Needed: the fixed end for a small air cylinder that turns a gripper's frame, 12 a year.

- The cylinder's eye turns on a shoulder screw whose M10 end is 16 mm long, over a 4 mm washer. The eye is 16 mm thick.
- At its other end the cylinder drives a crank 12 mm thick, with the same screw and washer. Both eyes must lie at one height, and the undersides of crank and anchor are level.
- The barrel is 46 mm across and starts 22 mm in front of the eye's axis. Its centre is level with the eye's. As the crank turns, the cylinder swings up to 7 degrees aside.
- Two upright steel plates, 128 mm apart inside, stand on either side and carry the force. Beside the anchor they reach from 12 mm below its underside to about 4 mm above it; over that a window is cut in them.
- The cylinder pushes or pulls with up to 880 N.
- The site is indoors.

The anchor is a flat bridge between the two uprights: S355 plate, 86 x 128 x 12 mm, laser cut and welded along both short edges.

Its thickness copies the crank, so the same washer and screw bring both eyes to one height. It also takes the whole 12 mm of the screw's M10 end that pass the washer.

The hole is not in the middle. The barrel hangs 11 mm below the plate's top face, so the plate must end before it. It stops 16 mm in front of the hole, which would leave 6 mm to a barrel that points straight ahead and leaves 3.5 mm to its edge when it is swung 7 degrees aside, and it runs 70 mm to the rear instead, where nothing is in the way. That gives 86 mm of weld on each side, along the underside, as the windows leave little to weld to at the top. The 880 N acts 12 mm above the plate and so 18 mm above the middle of its thickness, a moment of only 16 N m, so stress doesn't set its size.

CAD program (CadQuery, mm):

```python
"""Anchor plate."""

import cadquery as cq

MAST_GAP = 140
MAST_T = 6
PLATE_T = 12

half = MAST_GAP / 2 - MAST_T
plate = (
    cq.Workplane("XY")
    .moveTo(-16, -half)
    .lineTo(70, -half)
    .lineTo(70, half)
    .lineTo(-16, half)
    .close()
    .extrude(PLATE_T)
    .cut(cq.Workplane("XY").circle(10 / 2).extrude(PLATE_T))
)

result = plate
```
